Two copper plates of a 22 V capacitor bank lie one above the other, 1 mm apart. They switch thousands of amperes, must stay that close, and must never touch. Design what goes between.

Datum: the first screw of the lower plate, x right, y back. Both plates start at x -17 and share a step: their front edge is at y -17 up to x 96, then drops forward. The lower plate ends at x 296, y -71 and y 12; the upper at x 260, y -99 and y 44.

The lower plate's screws have 10 mm heads, at x 0, 92 and 184 on y 0, and at x 113, 178 and 243 on y -59. They stand in 18 mm windows of the upper plate. A seventh, at x 276 on y 0, lies beyond the upper plate. The upper plate's own 16 mm spacers are at y -87 and y 32. 200 a year.

The sheet only has to cover the area where the plates overlap, with a margin against dirt and burrs. I give it 3 mm past every edge of that area: x -20 to 263 and y -74 to 15, with the same step. One plain outline does it, and it stays clear of the upper plate's spacers, so those need no holes.

PET, 1 mm thick, fills the gap. At 22 V its insulation is never in question. The thickness serves to keep the plates from being pressed together.

Six 13 mm holes let the 10 mm screw heads through with 1.5 mm all round. They are smaller than the 18 mm windows above, so 2.5 mm of sheet shows inside each window and covers the copper edge.

The laser cuts outline and holes in one pass, without a die.

The part in CadQuery (millimetres):

```python
"""Bar foil, with its underside on the lower plate at z = 0. The brief's datum, that plate's first screw, is at x 82, y 162 here."""

import cadquery as cq

CAN_POST_Y = 16
CAN_Y = 178
CAN_X = [82 + 92 * k for k in range(4)]
BUS_W = 24
FOIL_T = 1
FOIL_LAP = 3
FOIL_HOLE = 13
BUS_RIM = 17
MODULE_POST_Y = 28
MODULE_Y = 75
MODULE_X = (195, 260, 325)
CAN_PLUS_Y = CAN_Y - CAN_POST_Y
MODULE_PLUS_Y = MODULE_Y + MODULE_POST_Y
PLUS_BOLTS = [(x, MODULE_PLUS_Y) for x in MODULE_X] + [(x, CAN_PLUS_Y) for x in CAN_X]  # the lower plate's screws; the last lies beyond the foil and gets no hole


def bus_plate(front, right, back, lap=0):
    """The outline that the two plates and their foil share: along the cans, and forward over the modules."""
    left, neck, step = CAN_X[0] - BUS_RIM - lap, MODULE_X[0] - BUS_RIM - lap, CAN_PLUS_Y - BUS_RIM - lap
    return [(left, back), (left, step), (neck, step), (neck, front), (right, front), (right, back)]


reach = BUS_W / 2 + FOIL_LAP
result = (
    cq.Workplane("XY")
    .polyline(bus_plate(MODULE_PLUS_Y - reach, MODULE_X[-1] + BUS_RIM + FOIL_LAP, CAN_PLUS_Y + reach, FOIL_LAP))
    .close()
    .pushPoints(PLUS_BOLTS[:-1])
    .circle(FOIL_HOLE / 2)
    .extrude(FOIL_T)
)
```
